This part joins the cross beam that carries a robot's two arms to the four runner blocks on which it rides up and down a column. Take the beam's centre as datum: its four M8 screws are 58 mm either side and 20 mm above and below; the runner blocks stand 20 mm either side, 66 and 202 mm below, each with four M4 threads in a 26 mm square; the block of the lifting nut has two M6 threads 80 mm below, at 51 and 65 mm to one side. Leaning patients bend it forward with up to 375 N m. The yearly number is ten.

All neighbours lie on two parallel faces, so a flat plate will do, and its thickness is the main choice. The full moment passes between the beam's screws and the upper runner blocks. There the plate is 144 mm wide, less four 4.5 mm holes. At 12 mm thickness the section modulus is 126 × 12² / 6 = 3,024 mm³, and 375 N m gives 124 MPa. 6061-T6 yields at roughly twice that.

Below the upper blocks the moment falls off toward the lower pair. The plate therefore tapers, from 110 mm below the datum, to 80 mm at its lower end. The 144 mm width also takes in the nut block's outer screw.

The outline is cut by laser. The holes are drilled afterwards, because the sixteen for the runner blocks must match ground parts.

The model, in CadQuery:

```python
"""Lift plate."""

import cadquery as cq

CLEAR = {2: 2.4, 2.5: 2.9, 3: 3.4, 4: 4.5, 5: 5.5, 6: 6.6, 8: 9}  # ISO 273 medium
CELL = 40
BEAM_DROP = 170
RUNNER_SCREWS = 26
PLATE_T = 12
LIFT_PLATE = (144, 396)
LIFT_RUNNERS = (236, 372)
LIFT_X = 58
NUT_DROP = 250


def left_and_right(half):
    """An outline that is symmetric about its second axis, from its right half."""
    return [*half, *((-x, y) for x, y in half[::-1])]


RUNNER_HOLES = [(i * RUNNER_SCREWS / 2, j * RUNNER_SCREWS / 2) for i in (1, -1) for j in (1, -1)]
BEAM_SCREWS = [(way * LIFT_X, -BEAM_DROP + up * CELL / 2) for way in (1, -1) for up in (1, -1)]
NUT_BLOCK_SCREWS = [(LIFT_X + way * 7, -NUT_DROP) for way in (1, -1)]
LIFT_SCREWS = [(x + way * CELL / 2, y - drop) for way in (1, -1) for drop in LIFT_RUNNERS for x, y in RUNNER_HOLES]


def make_lift_plate():
    """Carries the cross beam on four runner blocks; y = 0 at the shoulders' height, 170 above the beam's centre."""
    half, top, low = LIFT_PLATE[0] / 2, CELL - BEAM_DROP, -LIFT_PLATE[1]
    side = [(half, top), (half, -NUT_DROP - 30), (CELL, low)]
    plate = (
        cq.Workplane("XY")
        .polyline(left_and_right(side))
        .close()
        .extrude(PLATE_T)
        .edges("|Z and (not (<Y or >Y))")
        .fillet(30)
        .edges("|Z and >Y")
        .fillet(6)
        .edges("|Z and <Y")
        .fillet(10)
    )
    return (
        plate.faces(">Z")
        .workplane(origin=(0, 0, 0))
        .pushPoints(LIFT_SCREWS)
        .hole(CLEAR[4])
        .pushPoints(BEAM_SCREWS)
        .hole(CLEAR[8])
        .pushPoints(NUT_BLOCK_SCREWS)
        .hole(CLEAR[6])
    )


result = make_lift_plate()
```
